The output gear of a hobby servo stands on the tip (z = 0) of a 1.4 mm sensor shaft (clear from z = -4.4, flatted to 1.1 from -1.5) and must turn it without play. A 7-tooth pinion (module 0.37, shift 0.65, 3.64 over the tips, z = -4.4 to 0.55), 5.7 away on the +x side, drives it 3.29 times slower; above, it runs in a 4 mm bearing bore (inner ring 4.8, outside 7) from z = 1.1 to 3.1, then carries a lever with a 20-tooth socket (3.86 over the tips, 3.46 at the roots, to push on tight, z = 3.9 to 5.7) and a 1.7 screw that reaches down to 1.3. It works 45 degrees each way and must stop at 90 against posts (underside z = 0.65, inner radius 3.6, faces 1 mm towards +x from the axis) under a ceiling at 1.3, within a 4.9 radius, while bearing 0.42 N m and a 50 N push; 30,000 a year, in damp air.

One moulding does all of it, so no joint can slip between teeth and spline. PPS with 40 % glass stays strong in damp air. The 23 teeth have a 4.7 mm face, because 0.42 N m on a 4.0 base radius is 105 N; I estimate 130 MPa at their roots against about 190, for brief peaks.

The journal is 3.98, a slip fit, and the spline above is 3.9, so it passes through the bearing. A 4.8 shoulder stops 0.1 below the bearing.

The shaft's pocket is round at the mouth and keyed above, where two crush ribs press on the flat and remove the play. Its floor takes the push.

The stop peg, 2 wide, stands on the side away from the pinion. Teeth there never mesh, so the two spaces under it are filled for a solid root. It overlaps the posts by 0.5. A ring-shaped recess 2.4 deep in the underside evens out the walls.

CAD program (CadQuery, mm):

```python
"""Output gear. Wheel, stop peg, bearing journal and spline in one piece; here z = 0 is the wheel's underside, 4.25 below the tip of the sensor shaft"""

from math import acos, asin, cos, pi, radians, sin, tan
import cadquery as cq

LEAD_IN, SMALL_LEAD_IN = 0.3, 0.2  # the small one where the wall has no room for more
END_ROOM = 0.2
PRESSURE_ANGLE, BACKLASH = 20, 0.04  # backlash of a pair, half of it taken from the teeth of each gear
OUTPUT_WHEEL = (0.37, 23, -0.2, 9.2, 8.2, 7.62)
OUTPUT_Z = 19.15  # the wheel's underside; this and the heights of bearing, spline top and sensor shaft count from the servo's underside
OUTPUT_FACE = 4.7
BEARING_BORE = 4
BEARING_W = 2
BEARING_Z = 24.5
JOURNAL_GAP, END_FLOAT = 0.02, 0.1  # the inner ring slips over the journal, so the cover closes without force
INNER_RING_D = 4.8
SPLINE_TEETH, SPLINE_D, SPLINE_ROOT_D, SERRATION_LAND, SPLINE_TOP = 20, 3.9, 3.5, 0.2, 29.1  # land in pitches
PEG_W, PEG_INNER_R, PEG_H, PEG_RIB_H = 2, 3.65, 0.7, 0.4  # its rib passes under the bearing
CORING_D, CORING_HUB_D, CORING_DEPTH = 5.4, 3.6, 2.4
KEY_RIB_PITCH, KEY_RIB_R, KEY_GRIP = 0.6, 0.2, 0.04  # two crush ribs on the pocket's flat take the play out of the feedback
HORN_PILOT_D, HORN_PILOT_DEPTH = 1.5, 4.9
HORN_HOLE_D = 1.8
POT_SHAFT_D, POT_FLAT, POT_FLAT_Z, POT_SHAFT_TOP = 1.4, 1.1, 21.9, 23.4


def level(z):
    return cq.Workplane("XY", origin=(0, 0, z))


def polar(r, angle):
    return r * cos(angle), r * sin(angle)


def tip_radius(gear):
    return gear[3] / 2


def root_radius(gear):
    return gear[5] / 2


def gear_outline(gear, turned=0):
    """Involute spur teeth, one of them on +x before the outline is turned; a full round root runs tangent into each two flanks."""
    module, teeth, shift, _, form_d, _ = gear
    pressure, pitch = radians(PRESSURE_ANGLE), 2 * pi / teeth
    base, root, tip = module * teeth / 2 * cos(pressure), root_radius(gear), tip_radius(gear)
    at_base = (pi / 2 + 2 * shift * tan(pressure) - BACKLASH / module / 2) / teeth + tan(pressure) - pressure
    start = max(base, form_d / 2)
    radii = [start + (tip - start) * share for share in (0, 0.03, 0.12, 0.35, 0.65, 1)]
    flank = [(r, at_base - tan(acos(base / r)) + acos(base / r)) for r in radii]
    foot = flank[0][1]
    lean = foot - acos(base / start)
    handle = (start * cos(pitch / 2 - foot) - root) / cos(pitch / 2 - lean) * 4 / 3
    outline = level(0).moveTo(*polar(start, radians(turned) - foot))
    for k in range(teeth):
        middle = radians(turned) + k * pitch
        left, right = cq.Vector(polar(start, middle + foot)), cq.Vector(polar(start, middle + pitch - foot))
        outline = (
            outline.spline([polar(r, middle - half) for r, half in flank[1:]], includeCurrent=True)
            .threePointArc(polar(tip, middle), polar(tip, middle + flank[-1][1]))
            .spline([polar(r, middle + half) for r, half in flank[-2::-1]], includeCurrent=True)
            .bezier(
                [
                    left - cq.Vector(polar(handle, middle + lean)),
                    right - cq.Vector(polar(handle, middle + pitch - lean)),
                    right,
                ],
                includeCurrent=True,
            )
        )
    return outline.close()


def end_chamfer(radius, top, size):
    """What a chamfer takes from the upper end of teeth or a spline."""
    section = [(radius - size, top), (radius + size, top - 2 * size), (radius + size, top)]
    return cq.Workplane("XZ").polyline(section).close().revolve(360, (0, 0, 0), (0, 1, 0))


def serration(teeth, tip_d, root_d):
    """Corners of straight-sided teeth round a shaft."""
    corners = [(tip_d, -SERRATION_LAND / 2), (tip_d, SERRATION_LAND / 2), (root_d, (1 - SERRATION_LAND) / 2), (root_d, (1 + SERRATION_LAND) / 2)]
    return [polar(d / 2, (k + share) * 2 * pi / teeth) for k in range(teeth) for d, share in corners]


def key_outline():
    """The potentiometer shaft with its flat."""
    r = POT_SHAFT_D / 2
    corner = acos((r - POT_FLAT) / r)
    return level(0).moveTo(*polar(r, -corner)).threePointArc((r, 0), polar(r, corner)).close()


spline = serration(SPLINE_TEETH, SPLINE_D, SPLINE_ROOT_D)
shoulder, journal_top, top = BEARING_Z - END_FLOAT - OUTPUT_Z, BEARING_Z + BEARING_W - OUTPUT_Z, SPLINE_TOP - OUTPUT_Z
tip, pitch = tip_radius(OUTPUT_WHEEL), 2 * pi / OUTPUT_WHEEL[1]

gear = (
    gear_outline(OUTPUT_WHEEL, 180 / OUTPUT_WHEEL[1])
    .extrude(OUTPUT_FACE)
    .union(level(0).circle(INNER_RING_D / 2).extrude(shoulder))
    .union(level(0).circle((BEARING_BORE - JOURNAL_GAP) / 2).extrude(journal_top))
    .union(level(journal_top).polyline(spline).close().extrude(top - journal_top))
)
# lead-in for bearing and horn
gear = gear.cut(end_chamfer(SPLINE_D / 2, top, LEAD_IN))

# stop peg and its rib, on a solid rim: the two tooth spaces under it, which never come into mesh, are filled
gear = gear.union(
    level(0)
    .lineTo(*polar(tip, pi - pitch))
    .threePointArc((-tip, 0), polar(tip, pi + pitch))
    .close()
    .extrude(OUTPUT_FACE)
)
peg_half = asin(PEG_W / 2 / tip)
for inner, height in ((0, PEG_RIB_H), (PEG_INNER_R, PEG_H)):
    gear = gear.union(
        level(OUTPUT_FACE)
        .moveTo(-inner, PEG_W / 2)
        .lineTo(*polar(tip, pi - peg_half))
        .threePointArc((-tip, 0), polar(tip, pi + peg_half))
        .lineTo(-inner, -PEG_W / 2)
        .close()
        .extrude(height)
    )

# coring
gear = gear.cut(level(0).circle(CORING_D / 2).circle(CORING_HUB_D / 2).extrude(CORING_DEPTH))

# pocket for the potentiometer shaft: round at the mouth, where the shaft is bent most, keyed above, and its floor stands on the tip
gear = gear.cut(level(0).circle(POT_SHAFT_D / 2).extrude(POT_FLAT_Z - OUTPUT_Z + END_ROOM))
gear = gear.faces("<Z").edges(cq.selectors.RadiusNthSelector(0)).chamfer(SMALL_LEAD_IN)
key_depth = POT_SHAFT_TOP - OUTPUT_Z
ribs = (
    level(0)
    .pushPoints([(POT_SHAFT_D / 2 - POT_FLAT + KEY_GRIP - KEY_RIB_R, side * KEY_RIB_PITCH / 2) for side in (-1, 1)])
    .circle(KEY_RIB_R)
    .extrude(key_depth)
)
gear = gear.cut(key_outline().extrude(key_depth).cut(ribs))

# pilot hole for the horn screw
gear = (
    gear.faces(">Z")
    .workplane(origin=(0, 0, top))
    .cskHole(HORN_PILOT_D, HORN_HOLE_D, 60, depth=HORN_PILOT_DEPTH)
)

result = gear
```
